Gas traps are stored for up to a year, filled with helium near ambient pressure. This piece blanks a tube port until the customer removes it by hand, and the port must then be as good as new.

Port, measured down from its mouth:
- 45° chamfer, 8.7 mm wide at the mouth and 7.9 mm at 0.4 mm depth. Seal here.
- 20° a side ferrule seat from there to 2.3 mm. Don't touch it.
- Socket 6.5 mm wide, ending at 7.9 mm.
- A spanner hexagon on the outside at 10.3 mm.

Nut that clamps it:
- Thread core 9.9 mm, inner shoulder 10.7 mm from its mouth, end wall 2.0 mm thick with a 6.5 mm hole. Its mouth must stay at least 1 mm off the hexagon.

The piece touches the purified gas, so it must be clean and let no air through. Quantity: 8,000 a year.

Metal lets no air through, and the shape is round throughout, so the plug is turned from brass C360 bar and degreased.

It seals with a 45° cone on the mouth chamfer. A cone this steep can't wedge unless friction exceeds 1, so the plug comes out by hand. Below the cone it narrows to a 6.4 mm pilot, which clears the ferrule seat and guides the plug in the 6.5 mm socket. The pilot ends 5 mm down, short of the socket's floor.

The collar is 9.2 mm wide and passes the nut's 9.9 mm thread core. Its back stands 2.4 mm above the port's mouth, which stops the nut 2.0 mm short of the hexagon.

A 5.4 mm stem, 6.5 mm long, goes through the nut and stands 4.5 mm out of it. Once the nut is off, the whole stem is there to pull on. Both ends have 0.5 mm chamfers.

The model, in CadQuery:

```python
"""Plug. z = 0 is where the cone leaves the port's mouth."""

import cadquery as cq

MOUTH_D = 8.7  # the plug seals on this 45 degree chamfer, which is too steep to wedge
PLUG_D, PLUG_BACK = 9.2, 2.4
PILOT_D, PILOT_L = 6.4, 5  # loose in the tube socket
STEM_D, STEM_L, STEM_CHAMFER = 5.4, 6.5, 0.5

plug = (
    cq.Workplane("XZ")
    .polyline([
        (0, -PILOT_L),
        (PILOT_D / 2, -PILOT_L),
        (PILOT_D / 2, (PILOT_D - MOUTH_D) / 2),
        (PLUG_D / 2, (PLUG_D - MOUTH_D) / 2),
        (PLUG_D / 2, PLUG_BACK),
        (0, PLUG_BACK),
    ])
    .close()
    .revolve(360, (0, 0, 0), (0, 1, 0))
    .faces(">Z").workplane()
    .circle(STEM_D / 2)
    .extrude(STEM_L)
    .faces("<Z or >Z").edges()
    .chamfer(STEM_CHAMFER)
)

result = plug
```
